We need the connection between a microscope's optical column and its camera. The picture has to be squared to the column, so the camera must be able to turn by half a turn either way and then stay put.

Heights are from the top of the column's plate, on the beam's axis. The plate is 4 mm thick, with an M24 × 0.75 thread through it. A knurled ring with the same thread, 4 mm high, is available for locking. The camera's face belongs at z = 19. It has a C-mount socket (25.4 mm, 32 threads per inch) 5 mm deep, and weighs 0.12 kg. Keep an 18 mm clear beam. The focus drive takes up small changes of height.

The inside must not reflect. Twenty a year, in dry air.

The fine thread that holds the tube also turns the camera. Half a turn moves it only 0.75 / 2 = 0.375 mm in height, which the focus drive absorbs.

So the lower thread is longer than the plate needs. It runs from z = −3.5 to 6. The first 3.5 mm sit in the plate, the lock ring takes the next 4 mm, and 2 mm are left above it, enough for the half turn. The thread's end stays 0.5 mm inside the plate, so the tube can go down without standing out below.

Above it the body is 28 mm across, up to the shoulder at z = 19 that the camera sits on. The C-mount stub is 4 mm long in the 5 mm socket, so the shoulder seats before the thread bottoms.

The bore is 18 mm throughout. The thinnest wall, at the lower thread's relief, is 2.4 mm, ample for 0.12 kg. It is turned from 6061-T6 bar and black anodised against reflections.

The model, in FreeCAD:

```python
"""Camera tube."""

import FreeCAD as App
import Part
from FreeCAD import Vector

EDGE = 0.5
TUBE_PLATE_T = 4
LENS_THREAD = (24, 0.75)
LENS_BORE = 18
CAMERA_TUBE_D, CAMERA_TUBE_H, C_MOUNT = 28, 19, (25.4, 0.794)  # C-mount, 1 inch by 32
CAMERA_THREAD_Z = (-3.5, 6)


def turned(*profile):
    """Revolves a profile of (diameter, z) about the z axis."""
    points = [Vector(d / 2, 0, z) for d, z in profile]
    face = Part.Face(Part.makePolygon(points + points[:1]))
    return face.revolve(Vector(0, 0, 0), Vector(0, 0, 1), 360)


def lens_stub(thread, z, way):
    """The profile of a short thread with its relief, from the shoulder at z out to its end."""
    d, length, relief = thread[0], TUBE_PLATE_T, 1.2
    return [(d - 1.2, z), (d - 1.2, z + way * relief), (d, z + way * relief), (d, z + way * (length - EDGE)), (d - 2 * EDGE, z + way * length)]


d, (end, run_out), relief = LENS_THREAD[0], CAMERA_THREAD_Z, 1.2
tube = turned((LENS_BORE, end), (d - 2 * EDGE, end), (d, end + EDGE), (d, run_out), (d - relief, run_out), (d - relief, run_out + relief), (CAMERA_TUBE_D, run_out + relief),
              (CAMERA_TUBE_D, CAMERA_TUBE_H), *lens_stub(C_MOUNT, CAMERA_TUBE_H, 1), (LENS_BORE, CAMERA_TUBE_H + TUBE_PLATE_T))

result = tube
Part.show(result)
```
